A short connector is needed between a shock absorber's rod and its upper eye. Take its lower face as datum. There it bears on a steel spring seat, 3 mm thick with a 10.5 mm hole, which brings up to 6,000 N from the spring. The rod's M10 x 1.25 thread enters by 11 mm and pulls with up to 3,000 N; the eye is lined up by turning it on this thread, then locked by a nut under the seat. The eye is a ring 28 mm across and 18 mm wide, its axis 31 mm above the datum and square to the rod, and it is welded on. The flat floor of the seat is 20 mm wide. The yearly quantity is 100,000, for use in mud and wet.

Welding on one end and threading at the other suit a soft low-carbon steel, so the boss is cold formed from C10C and pierced. The thread is then tapped and the saddle milled.

At 16 mm across it stands on the seat's flat floor and is narrower than the ring, which leaves room for the weld. Its face on the seat has 114 mm², so the spring's 6,000 N gives 52 MPa.

A saddle of 14 mm radius fits the ring, so the push goes straight into it and the weld mainly holds against the pull. On the axis the ring starts 17 mm above the datum. The thread is 13.5 mm deep: 2.5 mm more than the rod uses, which allows for turning the eye into line, and 3.5 mm short of the ring and its weld.

CAD program (CadQuery, mm):

```python
"""Eye boss."""

import cadquery as cq

EYE_CENTRES = 260
RING_D = 28
CUP_AT = 12
COLLAR_AT = 86
COLLAR_H = 23
SPRING_L = 127
PILOT_T = 1
DISH_DEPTH = 11
DISH_T = 3
BOSS_D, BOSS_CORE, BOSS_TAP_DEPTH = 16, 8.8, 13.5
EYE_THREAD = 10
PILOT_AT = COLLAR_AT + COLLAR_H
SPRING_AT = PILOT_AT + PILOT_T
DISH_AT = SPRING_AT + SPRING_L - DISH_DEPTH
BOSS_AT = DISH_AT + DISH_T
BOSS_L = EYE_CENTRES - BOSS_AT - CUP_AT

# saddle for the eye ring
saddle = (
    cq.Workplane("XZ", origin=(0, 0, EYE_CENTRES - BOSS_AT))
    .circle(RING_D / 2)
    .extrude(RING_D / 2, both=True)
)

boss = (
    cq.Workplane("XY")
    .circle(BOSS_D / 2)
    .circle(BOSS_CORE / 2)
    .extrude(BOSS_L)
    .cut(cq.Workplane("XY").circle(EYE_THREAD / 2).extrude(BOSS_TAP_DEPTH))
    .cut(saddle)
)

result = boss
```
